- Inside a robot's elbow, two plug connectors let the wrist's leads be unplugged. This part holds their sockets.
- Datum: the centre of a flat cast pad, 24 × 34 mm, with y along its length.
- Two M4 threads, 7 mm deep, lie on the centreline at y = −6 and y = 8.
- The sockets must face along y, one above the other over the pad. A cover leaves 80 mm of height there.
- Socket bodies: 27 × 10.8 mm for power and 22.8 × 8.4 mm for signals. Both snap into a panel 2 mm thick.
- Pulling a plug takes up to 30 N.
- The robot moves, so the part must not work loose. Inside the cover it is dry.
- Make 400 a year.

The snap-in sockets ask for a 2 mm panel, and the threads for a foot at right angles to it. One strip of mild steel, 24 mm wide and bent once, gives both: a 34 mm foot on the pad, and an upright 73 mm high, under the 80 mm limit.

The windows are 27.3 × 11.1 mm and 23.1 × 8.7 mm, 0.15 mm clear of each socket all round. The larger is centred 26 mm above the pad and the smaller at 57 mm, with 5.8 mm of metal between them. The lower window starts 12.35 mm up, well clear of the bend.

The upright is weakest beside that window, where 12.9 mm of width remains. A 30 N pull on the upper plug gives 30 × 44.7/8.6 = 156 MPa, below the steel's 235 MPa yield.

Two 4.5 mm holes in the foot take screws with locking washers. Laser cutting comes first, then the bend, then zinc plating.

The part in build123d (millimetres):

```python
"""Connector bracket. z = 0 is the pad's face and x = 0 the upright's outer face. The pad's centre lies at x = -18, y = 0, and the brief's y runs toward -x."""

import math
from typing import NamedTuple
from build123d import *

FRONT = (1, 0, 0)
LEFT = (0, 1, 0)
UP = (0, 0, 1)
PITCH = {3: 0.5, 4: 0.7, 5: 0.8, 6: 1, 8: 1.25, 10: 1.5, 12: 1.75, 14: 2}
CLEAR = {3: 3.4, 4: 4.5, 5: 5.5, 6: 6.6, 8: 9, 10: 11, 14: 15.5}
HEAD = {3: 5.5, 4: 7, 5: 8.5, 6: 10, 8: 13, 10: 16, 14: 21}  # ISO 4762


def across(out):
    """The two directions in which places on a face that looks along out are given."""
    if sum(map(bool, out)) > 1:
        level = next(Vector(v) for v in (LEFT, FRONT, UP) if not Vector(v).dot(Vector(out)))
        return [level, Vector(out).cross(level)]
    return [Vector(*v) for v in ((LEFT, UP) if out[0] else (FRONT, UP) if out[1] else (FRONT, LEFT))]


def spots(centre, out, places):
    u, v = across(out)
    return [Vector(centre) + u * a + v * b for a, b in places]


def facing(at, out):
    """The place of a part whose z looks along out."""
    return Location(Plane(Vector(at), x_dir=across(out)[0], z_dir=out))


def wrapped(circles):
    """The outline of a band laid anticlockwise round circles (x, y, r); a negative r is a hollow, 0 a corner."""
    runs = []
    for (x0, y0, r0), (x1, y1, r1) in zip(circles, circles[1:] + circles[:1]):
        a = math.atan2(y1 - y0, x1 - x0) - math.acos((r0 - r1) / math.hypot(x1 - x0, y1 - y0))
        runs.append((a, (x0 + r0 * math.cos(a), y0 + r0 * math.sin(a)), (x1 + r1 * math.cos(a), y1 + r1 * math.sin(a))))
    edges = []
    for (x, y, r), (a0, _, end), (a1, start, stop) in zip(circles, runs[-1:] + runs, runs):
        if r:
            middle = a0 + ((a1 - a0) % math.tau if r > 0 else -((a0 - a1) % math.tau)) / 2
            edges.append(Edge.make_three_point_arc(end, (x + r * math.cos(middle), y + r * math.sin(middle)), start))
        edges.append(Edge.make_line(start, stop))
    return Face(Wire(edges))


def rounded(points, inset=0):
    """The outline through anticlockwise corners (x, y, radius), or the one that lies inset within it."""
    circles = []
    for before, (x, y, r), after in zip(points[-1:] + points, points, points[1:] + points[:1]):
        a, b = (Vector(x - before[0], y - before[1]).normalized(), Vector(after[0] - x, after[1] - y).normalized())
        side = 1 if a.cross(b).Z > 0 else -1
        r = max(r - side * inset, 3) if r and inset else r
        inward = Vector(-a.Y - b.Y, a.X + b.X) / (1 + a.dot(b))
        circles.append((x + inward.X * (side * r + inset), y + inward.Y * (side * r + inset), side * r))
    return wrapped(circles)


def oblong(x0, x1, y0, y1, r=0):
    return rounded([(x0, y0, r), (x1, y0, r), (x1, y1, r), (x0, y1, r)])


def laid(outline, axis, level):
    """An outline stood square to an axis: its own x and y become (y, z), (x, z) or (x, y)."""
    return outline.moved(Location({"x": Plane.YZ.offset(level), "y": Plane.XZ.offset(-level), "z": Plane.XY.offset(level)}[axis]))


def prism(outline, axis, start, end, draft=0, edge=0):
    """An outline extruded along an axis; it narrows by draft, and the rim at its end has the radius edge."""
    face, way = laid(outline, axis, start), Vector(*{"x": FRONT, "y": LEFT, "z": UP}[axis]) * (end - start)
    face = face if face.normal_at().dot(way) > 0 else -face
    solid = Solid.extrude_taper(face, way, draft) if draft else Solid.extrude(face, way)
    return solid.fillet(edge, solid.faces().sort_by(Axis((0, 0, 0), way))[-1].edges()) if edge else solid


def spun(profile, at=(0, 0, 0), out=UP):
    """A body of revolution from its half section (r, height)."""
    section = Face(Wire.make_polygon([(r, 0, z) for r, z in profile]))
    return Solid.revolve(section, 360, Axis.Z).moved(facing(at, out))


def cut(*tools):
    add(list(tools), mode=Mode.SUBTRACT)


class Holes(NamedTuple):
    """Holes that enter at points on a face that looks along out. kind: drill, ream or tap. A tapped hole is drilled three pitches deeper.
    head: diameter of a counterbore whose floor lies at the points; rise: how far metal stands over them."""
    name: str
    points: list
    out: tuple
    d: float
    depth: float
    kind: str = "drill"
    through: bool = False
    head: float = 0
    rise: float = 0
    fine: float = 0
    point: float = 140
    spare: float = 1  # drilled beyond the reamer
    sink: float = 0  # diameter of a countersink

    @property
    def pitch(self):
        return self.fine or PITCH[self.d]

    @property
    def drill(self):
        return round(self.d - self.pitch + 0.001, 2) if self.kind == "tap" else self.d - (0.2 if self.d <= 13 else 0.25) if self.kind == "ream" else self.d

    @property
    def drilled(self):
        return self.depth + (0 if self.through else 3 * self.pitch if self.kind == "tap" else self.spare if self.kind == "ream" else 0)

    def tools(self):
        r, core, wide = self.d / 2, self.drill / 2, max(self.head, self.d) / 2
        top = [(0, self.rise), (wide, self.rise)] + ([(wide, 0), (r, 0)] if self.head else [])
        top = [(0, 0), (self.sink / 2, 0), (r, r - self.sink / 2)] if self.sink else top
        step = [(core, -self.depth), (core, -self.drilled)] if self.drilled > self.depth else []
        point = 0 if self.through or self.point == 180 else core / math.tan(math.radians(self.point / 2))
        tool = spun([*top, (r, -self.depth), *step, (0, -self.drilled - point)])
        return [tool.moved(facing(p, self.out)) for p in self.points]

    def threads(self):
        return [{"male": False, "d": self.d, "pitch": self.pitch, "from": tuple(p), "to": tuple(p - Vector(self.out) * self.depth)} for p in self.points]


def passing(name, points, out, size, depth, sunk=0):
    """Clearance holes for screws; sunk: the depth of a counterbore above them."""
    return Holes(name, points, out, CLEAR[size], depth, through=True, head=HEAD[size] + (1 if size < 8 else 2) if sunk else 0, rise=sunk)


def machine(features):
    """Takes the features off the piece that is being built."""
    for feature in features:
        cut(*feature.tools())


BRACKET_SCREWS = [(0, -6), (0, 8)]


class Pair(NamedTuple):
    """A crimp connector with two rows of contacts. Its socket snaps into a sheet, whose face is z = 0, and stands from back to top; the plug enters by so much."""
    poles: int
    pitch: float
    back: float
    top: float
    enters: float
    rating: str

    @property
    def half(self):
        return self.poles * self.pitch / 4 + 0.9, self.pitch + 1.2


PAIRS = {"power": Pair(12, 4.2, -14, 10, 10, "600 V, 9 A"), "encoder": Pair(14, 3, -9, 8, 6, "250 V, 5 A")}  # the sizes of Mini-Fit Jr. and Micro-Fit 3.0
BRACKET, BRACKET_FOOT, BRACKET_HIGH, BRACKET_WIDE, PAIRS_AT = 2, 34, 73, 24, {"power": 26, "encoder": 57}
BRACKET_HOLES = [(-BRACKET_FOOT / 2 - 1 - v, u) for u, v in BRACKET_SCREWS]


def bracket_windows():
    """On the upright leg: x is the height over the pad."""
    return [oblong(PAIRS_AT[kind] - u - 0.15, PAIRS_AT[kind] + u + 0.15, -v - 0.15, v + 0.15) for kind, (u, v) in ((kind, pair.half) for kind, pair in PAIRS.items())]


def point(frame, at=(0, 0, 0)):
    return [round(v, 3) for v in (frame * Pos(Vector(at))).position]


def heading(frame, way):
    return [round(v, 6) for v in ((frame * Pos(Vector(way))).position - frame.position).normalized()]


def step(copies, frame=None, way=UP, travel=0):
    """One step of the assembly: the copies come from way, as seen in frame."""
    return {"put": copies, "from": heading(frame, way), "travel": travel} if frame else {"put": copies}


t, half = BRACKET, BRACKET_WIDE / 2
with BuildPart() as bracket:
    add(prism(rounded([(-BRACKET_FOOT, 0, 0), (0, 0, 2 * t), (0, BRACKET_HIGH, 0), (-t, BRACKET_HIGH, 0), (-t, t, t), (-BRACKET_FOOT, t, 0)]), "y", -half, half))
    fillet(bracket.edges().filter_by(Axis.X).group_by(Axis.Z)[-1] + bracket.edges().filter_by(Axis.Z).group_by(Axis.X)[0], 4)
    cut(*(prism(window, "z", -1, t + 1).rotate(Axis.Y, -90) for window in bracket_windows()))
    machine([passing("screws", spots((0, 0, t), UP, BRACKET_HOLES), UP, 4, t)])

result = bracket.part
```
